- Lengthens an air cylinder's piston rod to reach the joint that moves a robot's leg.
- Datum: end face of the piston rod, which is 16 mm across with an M10 female thread 16 mm deep.
- Joint: a bought rod end with its eye 116 mm from the datum. Its shank ends 57 mm before the eye and has an M14 female thread 26 mm deep. A 7 mm lock nut goes against it.
- The distance to the eye must be adjustable, so that two legs can be matched.
- With the piston home, the cylinder's mount surrounds the first 12 mm from the datum with a 24 mm hole.
- Load: 1,870 N push, 1,750 N pull, reversing at each step.
- Each robot has two, so four a year.

The neighbours' threads fix the ends: an M10 stud 13 mm long and an M14 stud 36 mm long, each with a relief groove at its shoulder. Between them is an 18 mm body, 44 mm long, which bears on the whole end of the 16 mm piston rod and clears the mount's hole by 3 mm all round.

The thinnest place is the relief groove behind the M10 thread, 7.8 mm across. Of the load, only the pull passes there, since the push goes through the shoulder. The stud is tightened with 10 N m, so that the shoulder stays closed as the load reverses, and this adds about 10 N m / (0.2 × 0.010 m) = 5,000 N. Together they give at most 6,750 N / 48 mm² = 141 MPa, or about 170 MPa with the twist of tightening. 7075-T6 yields at about 500 MPa, so it does the work of steel at a third of the weight. The body is too short and thick to buckle.

With the eye at 116 mm, 21 mm of the M14 thread is in the rod end, and the lock nut still has free thread behind it for adjustment. Two flats, 15 mm across, take a spanner. They begin 22 mm from the datum, so they stay outside the mount even with the piston home. It is turned and threaded at both ends.

The part in build123d (millimetres):

```python
"""Push rod."""

from math import hypot, radians, tan
from build123d import *

LEAD_IN = 0.5
CENTRE_DEPTH = 2.5
PITCH = {3: 0.5, 4: 0.7, 5: 0.8, 6: 1, 8: 1.25, 10: 1.5, 14: 2, 25: 1.5}
PUSH_ROD_D, PUSH_ROD_BODY, PUSH_ROD_L, PUSH_ROD_STUD, PUSH_ROD_FLATS, FLATS_AT = 18, 44, 80, 13, 15, (-34, -22)
UP = (Align.CENTER, Align.CENTER, Align.MIN)
CUT = Mode.SUBTRACT


def section(*points):
    """Half of a round piece's section, from (radius, z) corners."""
    with BuildSketch(Plane.XZ) as half:
        Polygon(*points, align=None)
    return half.sketch


def steps(start, *stages):
    """The section of a stepped shaft or bore that begins at z = start, from (diameter, end) pairs."""
    points = [(0, start)]
    for d, end in stages:
        points += [(d / 2, points[-1][1]), (d / 2, end)]
    return section(*points, (0, points[-1][1]))


def rims(builder, *circles):
    """The round edges about the z axis that have these (diameter, z)."""
    about_z = [e for e in builder.edges().filter_by(GeomType.CIRCLE) if hypot(e.arc_center.X, e.arc_center.Y) < 1e-3]
    return [e for e in about_z if any(abs(2 * e.radius - d) < 1e-3 and abs(e.arc_center.Z - z) < 1e-3 for d, z in circles)]


def slab(length, width, start, end, mode=Mode.ADD):
    with Locations((0, 0, start)):
        Box(length, width, end - start, align=UP, mode=mode)


def centre_hole(z):
    """The lathe's 60 degree centre, in the end at this z."""
    with Locations(facing((0, 0, z), (0, 0, -z))):
        Cone(CENTRE_DEPTH * tan(radians(30)), 0, CENTRE_DEPTH, align=UP, mode=CUT)


def facing(point, way):
    """A place at the point, with its z axis that way."""
    return Plane(point, z_dir=way).location


def thread_relief(d):
    """Diameter and width of the groove at a thread's shoulder."""
    return round(d - 1.5 * PITCH[d], 1), 2 * PITCH[d]


def push_rod_blank():
    (big_d, big_w), (small_d, small_w) = thread_relief(14), thread_relief(10)
    with BuildPart() as blank:
        revolve(steps(-PUSH_ROD_L, (14, -PUSH_ROD_BODY - big_w), (big_d, -PUSH_ROD_BODY), (PUSH_ROD_D, 0), (small_d, small_w), (10, PUSH_ROD_STUD)), Axis.Z)
        chamfer(rims(blank, (14, -PUSH_ROD_L)), 1.3)
        chamfer(rims(blank, (10, PUSH_ROD_STUD)), 1)
        chamfer(rims(blank, (PUSH_ROD_D, 0), (PUSH_ROD_D, -PUSH_ROD_BODY)), LEAD_IN)
        centre_hole(-PUSH_ROD_L)
    return blank.part


with BuildPart() as rod:
    add(push_rod_blank())
    with Locations([(i * PUSH_ROD_FLATS, 0) for i in (1, -1)]):
        slab(PUSH_ROD_FLATS, PUSH_ROD_D, *FLATS_AT, CUT)

result = rod.part
```
